- Standing tube through a welding robot's hollow forearm drive; keeps cables off the spinning parts.
- Datum: outer face of the belt cover, on the drive's axis. Depths run forward from it.
- Cover: hole Ø51.3; three M4 nuts on Ø65.
- Spinning at up to 2,750 rpm: a sleeve, bore Ø54, from 9 to 141.5 mm deep; then bores of Ø36 to 206 mm.
- Front support: a steel ring, bore Ø34.2, at 212 to 217 mm, turning with the forearm at up to 330°/s.
- Inside: a Ø23 tube and two Ø7 leads, which pack into Ø30.9.
- A holder for that tube enters from behind, Ø46.4 and 55 mm deep. Its Ø74 flange shares the three screws.
- 0 to 40 °C.
- 400 a year.

Between a Ø30.9 bundle and a spinning Ø36 bore there are 2.5 mm a side for wall and clearance. I give the stem a 31 mm bore and Ø34 outside: a 1.5 mm wall, and 1 mm clear of the reducer.

So thin a tube, 219 mm long, needs support at both ends. Behind, a Ø74 flange, 6 mm thick, is screwed to the cover. In front the stem runs 0.1 mm clear in the steel ring. That makes it a slow plain bearing, which is why I choose acetal: it slides on steel without grease.

The rear 56 mm are wide, 47 mm inside and 51 outside, so the holder goes in, the liner passes the cover's hole, and the sleeve stays 1.5 mm away. A 24 mm taper leads down to the stem, without a step to catch the leads. At 400 a year it is turned and bored from tube.

CAD program (OpenSCAD, mm):

```openscad
// Liner of the robot's fourth axis (J4). z = 0 is the cover's outer face, and depths run toward -z.
// CASE_REAR and LINER_END count from a point 40.96 mm behind that face.

$fn = 180;
eps = 0.01;

CLEARANCE = 4.5;  // M4
LEAD_IN = 0.5;

PLATE = 3.04;
CASE_REAR = -44;
LINER_D = 34;
LINER_BORE = 31;
LINER_FLANGE = 74;
LINER_FLANGE_T = 6;
LINER_END = -260;
LINER_BELL = 51;  // its rear end is wide, for the holder of the tube inside
LINER_MOUTH = 47;
LINER_TAPER = [-80, -56];
LINER_SCREW_CIRCLE = 65;
LINER_SCREW_COUNT = 3;
LINER_LENGTH = CASE_REAR + PLATE - LINER_END;

// (radius, z), with the square outer corners broken
LINER_SECTION = [
    [LINER_BORE / 2, -LINER_LENGTH + LEAD_IN],
    [LINER_BORE / 2 + LEAD_IN, -LINER_LENGTH],
    [LINER_D / 2 - LEAD_IN, -LINER_LENGTH],
    [LINER_D / 2, -LINER_LENGTH + LEAD_IN],
    [LINER_D / 2, LINER_TAPER[0]],
    [LINER_BELL / 2, LINER_TAPER[1]],
    [LINER_BELL / 2, 0],
    [LINER_FLANGE / 2 - LEAD_IN, 0],
    [LINER_FLANGE / 2, LEAD_IN],
    [LINER_FLANGE / 2, LINER_FLANGE_T - LEAD_IN],
    [LINER_FLANGE / 2 - LEAD_IN, LINER_FLANGE_T],
    [LINER_MOUTH / 2 + 3, LINER_FLANGE_T],
    [LINER_MOUTH / 2, 0],
    [LINER_MOUTH / 2, LINER_TAPER[1]],
    [LINER_BORE / 2, LINER_TAPER[0]]
];

module bolt_circle(d, count) {
    for (k = [0 : count - 1])
        rotate([0, 0, 360 * k / count])
            translate([d / 2, 0, 0])
                children();
}

module liner() {
    difference() {
        rotate_extrude()
            polygon(LINER_SECTION);

        // Clearance holes
        bolt_circle(LINER_SCREW_CIRCLE, LINER_SCREW_COUNT)
            translate([0, 0, -eps])
                cylinder(d = CLEARANCE, h = LINER_FLANGE_T + 2 * eps);
    }
}

liner();
```
